Design the anticlockwise propeller (seen from above) for a racing quadcopter. Two go on each craft, 3,000 a year, and pilots will hit the ground with them.

It must lift 11.6 N at 27,000 rpm, with no more than 0.14 N m from the motor. The hub sits on a flat face 10 mm across, on a 5 mm shaft, and is clamped by an M5 flanged nut 6.6 mm high and 11.4 mm across. The shaft's thread starts 5 mm above that face, and the shaft ends at 14.5 mm. The motor's rim, 31 mm across, lies 1 mm below the face and turns along with the propeller.

At blade height, keep within 66 mm of the axis, just short of the nearest fixed part. The nut's face must be flat, and the bore true to the blades, since the rotor is balanced without its propeller.

Blades that strike the ground should bend before they shatter, and a twisted shape in thousands means a mould. Polycarbonate does both.

Three blades reach 64.5 mm, 1.5 mm inside the limit. They are widest about a third of the way out and thin from 2.3 mm near the hub to 1.1 mm at the tip. Edges are 0.7 mm thick, so they fill in the mould and stand some knocks.

A blade of about 1.3 g, centred near 30 mm, pulls with 0.0013 × 0.03 × 2,827² = 310 N. Its root therefore thickens and blends into solid hub. Three pockets, 4.5 mm deep from below, lie between the blades and leave walls of about 1.4 mm, so the hub cools evenly without weakening a root.

The mould parts along the blades' edges, and between blades the parting line slopes from a leading edge down to the next trailing edge. Under the blades only the mould's lower half can shape the hub's side, which is up to 4 mm high there. If it widened downward by 1.2° all round, it would trap that half by 4 × tan 1.2° = 0.08 mm. So the side widens downward by 1.2° only above the parting line, and below it narrows by 1.2° to a foot 13.5 mm across. Between the blades this leaves a step of about 0.2 mm at most.

The hub is 13.5 mm across, wider than the nut's flange, and 7 mm high, which leaves 0.9 mm of shaft past the nut. The bore is reamed to 5.03 mm after moulding. That removes the gate, so no scar lies under the nut. A reamer follows the hole it finds, so the mould's core pin must set that hole true to the blades, and the reamer must float in its holder to keep it so.

The model, in build123d:

```python
"""Propeller CCW."""

from math import hypot, radians, sin, tan
from build123d import *

PROP_D, PROP_HUB_D, PROP_HUB_H, PROP_BORE, BLADES = 129, 13.5, 7, 5.03, 3      # the bore is reamed for the M5 shaft, which takes the gate away
HUB_POCKET = (4.7, 1.4, 4.5, 24)            # radius, width, depth and arc of a pocket between two blades
BLADE_EDGE = 0.7
HUB_DRAFT = 1.2
# across and height: the mould parts inside the blade, and slopes from its leading edge down to the next blade; the foot's cone trims the rest
HUB_PARTING = [(-4.7, -1), (7.2, -1), (5.2, 5.5), (-4.7, 1.9)]
BLADE = [(3.5, -5.4, 5.5, 1.7, 5.3, 3.9, 0), (6, -4.7, 5.1, 1.5, 5.6, 3.4, 0), (8.5, -5.1, 5.8, 0.9, 6.1, 2.7, 0.15), (12, -6.2, 7.1, 0.3, 6.6, 2.3, 0.3),
         (17, -7.0, 8.4, -0.3, 6.6, 2.1, 0.3), (23, -7.0, 9.3, -0.4, 6.6, 1.9, 0.3), (30, -5.9, 10.0, -0.3, 6.5, 1.7, 0.3), (40, -4.3, 10.2, 0.4, 6.4, 1.5, 0.25),
         (50, -2.7, 8.9, 1.7, 5.9, 1.3, 0.2), (57, -1.7, 6.6, 2.7, 5.3, 1.2, 0.1), (62, -1.1, 3.6, 3.5, 4.7, 1.2, 0.05), (PROP_D / 2, -0.8, 0.8, 3.9, 4.3, 1.1, 0)]
ROOT_EDGES = {3.5: 3, 6: 1.9, 8.5: 1.1}     # at these radii the edges thicken, and blend into the hub
LOW = (Align.CENTER, Align.CENTER, Align.MIN)


def blade_line(row, lift, spin):
    """Points from the trailing to the leading edge of a section: its back (lift 1), middle (0) or face (-1)."""
    r, back, front, low, high, thick, camber = row
    stretch, edge = hypot(1, (high - low) / (front - back)), ROOT_EDGES.get(r, BLADE_EDGE)
    points = []
    for f in (0, 0.2, 0.45, 0.7, 0.88, 1):
        half = (edge + (thick * stretch - edge) * sin(radians(180 * f ** 1.5)) ** 0.7 * (f < 1)) / 2
        points.append(Vector(r, spin * (back + f * (front - back)), low + f * (high - low) + 4 * camber * f * (1 - f) + lift * half))
    return points


def blade_section(row, spin):
    back, face = blade_line(row, 1, spin), blade_line(row, -1, spin)
    return Wire([Edge.make_spline(back), Edge.make_line(back[-1], face[-1]), Edge.make_spline(face[::-1]), Edge.make_line(face[0], back[0])])


def hub_pockets():
    """They lie between the blades, so that each root pulls on solid hub."""
    radius, width, depth, arc = HUB_POCKET
    with BuildPart() as pockets:
        with BuildSketch():
            for middle in range(180 // BLADES, 360, 360 // BLADES):
                SlotArc(Edge.make_circle(radius, start_angle=middle - arc / 2, end_angle=middle + arc / 2), width)
        extrude(amount=depth, taper=1)
    return pockets.part


def hub_foot():
    """The hub below the parting line. It narrows downward, so that the mould's lower half comes free."""
    with BuildPart() as below:
        with BuildSketch(Plane.YZ.offset(-1)):
            Polygon(*HUB_PARTING, align=None)
        extrude(amount=PROP_HUB_D)
    with BuildPart() as foot:
        with PolarLocations(0, BLADES):
            add(below.part)
        Cone(PROP_HUB_D / 2, PROP_HUB_D / 2 + PROP_HUB_H * tan(radians(HUB_DRAFT)), PROP_HUB_H, align=LOW, mode=Mode.INTERSECT)
    return foot.part


spin = 1

with BuildPart() as prop:
    Cone(PROP_HUB_D / 2, PROP_HUB_D / 2 - PROP_HUB_H * tan(radians(HUB_DRAFT)), PROP_HUB_H, align=LOW)
    add(hub_foot())
    with PolarLocations(0, BLADES):
        add(Solid.make_loft([blade_section(row, spin) for row in BLADE]))
    Hole(PROP_BORE / 2)
    add(hub_pockets(), mode=Mode.SUBTRACT)

result = prop.part
```
